- Holds a Ø9 welding-wire conduit beside a laser head, so that it comes down to the wire guide without rubbing on the head.
- Datum: x = 0 on the rear face of the plate that carries it, y sideways, z = 0 on that plate's top edge.
- Plate: 10 mm thick (x = 0 to 10), from y = −55 to 29. Two M4 threads, 10 deep, at x = 4.5, y = −16 and −28.
- Behind it, an insulator ends level with z = 0. Metal at x = −20 and beyond must not be touched.
- In front, the head's body begins at x = 10 and fills y = −30 to 28, above and below z = 0.
- The conduit passes vertically at x = 67, y = −79, in a rubber grommet for a Ø12 hole. Cable ties must find a hold next to it.
- A tug of 50 N on the conduit does no harm.
- Yearly need: 400.

The conduit's place is beyond the head's corner, so a straight arm would run into the head. The arm is an L, profiled from 12 mm plate in 6061.

Its first leg lies along the plate's top edge. It is 12.7 mm wide and stops 0.3 mm short of the head's face. To the rear it overhangs by 3 mm, onto the insulator, and stays 17 mm from the metal behind. The second leg is 18 mm wide and starts 40 mm clear of the head's side.

A 50 N tug twists the first leg with about 50 × 64 = 3,200 N mm, or 8 N/mm², so the plate's thickness is ample. The outer corner has a 20 mm radius and the inner one 8 mm, which a cutter leaves in one pass round.

Two M4 × 16 screws are sunk 4.5 mm and have 8.5 mm of thread in the plate. Beside the Ø12 grommet hole are two Ø5 holes for the ties.

The part in FreeCAD (millimetres):

```python
"""Conduit arm. The plate's rear face, x = 0 in the brief, is at x = MOUNT_X = 94 here; y and z are the brief's."""

import FreeCAD as App
import Part
from FreeCAD import Vector

CLEARANCE = {3: 3.4, 4: 4.5, 5: 5.5, 6: 6.6, 8: 9, 10: 11}
COUNTERBORE = {3: 6.5, 4: 8, 5: 10, 6: 11}
BLOCK_X = 74
M4_SUNK = 4.5
INSULATOR = (20, 110, 44)
HEAD_PLATE = (10, 84, 88)
MOUNT_X = BLOCK_X + INSULATOR[0]
HEAD_X = MOUNT_X + HEAD_PLATE[0]
ARM_SCREWS = (-16, -28)
CONDUIT_HOLE = 12
CONDUIT_AT = (161, -79)
CONDUIT_ARM_T = 12
TIE_HOLE, TIE_HOLES = 5, [(CONDUIT_AT[0] - x, CONDUIT_AT[1]) for x in (11, 21)]


def counterbored(d, sunk, depth):
    head, shank = COUNTERBORE[d] / 2, CLEARANCE[d] / 2
    return Part.makeCylinder(head, sunk, Vector(0, 0, -sunk)).fuse(
        Part.makeCylinder(shank, depth, Vector(0, 0, -depth))
    )


def conduit_arm_screws(z):
    return [Vector(MOUNT_X + 4.5, y, z) for y in ARM_SCREWS]


def conduit_arm_blank():
    (x, y), left, right = CONDUIT_AT, MOUNT_X - 3, HEAD_X - 0.3
    points = [(left, -6), (left, y - 9), (x + 9, y - 9), (x + 9, y + 9), (right, y + 9), (right, -6)]
    outline = Part.makePolygon([Vector(*p, 0) for p in points + points[:1]])
    blank = Part.Face(outline).extrude(Vector(0, 0, CONDUIT_ARM_T))
    for spot, r in (((left, y - 9), 20), ((right, y + 9), 8), ((x + 9, y - 9), 4), ((x + 9, y + 9), 4)):
        middle = Vector(*spot, CONDUIT_ARM_T / 2)
        blank = blank.makeFillet(r, [e for e in blank.Edges if e.CenterOfMass.distanceToPoint(middle) < 0.001])
    return blank


arm = conduit_arm_blank()
screw = counterbored(4, M4_SUNK, CONDUIT_ARM_T)
for place in conduit_arm_screws(CONDUIT_ARM_T):
    arm = arm.cut(screw.translated(place))
arm = arm.cut(Part.makeCylinder(CONDUIT_HOLE / 2, CONDUIT_ARM_T, Vector(*CONDUIT_AT, 0)))
for spot in TIE_HOLES:
    arm = arm.cut(Part.makeCylinder(TIE_HOLE / 2, CONDUIT_ARM_T, Vector(*spot, 0)))

result = arm
Part.show(result)
```
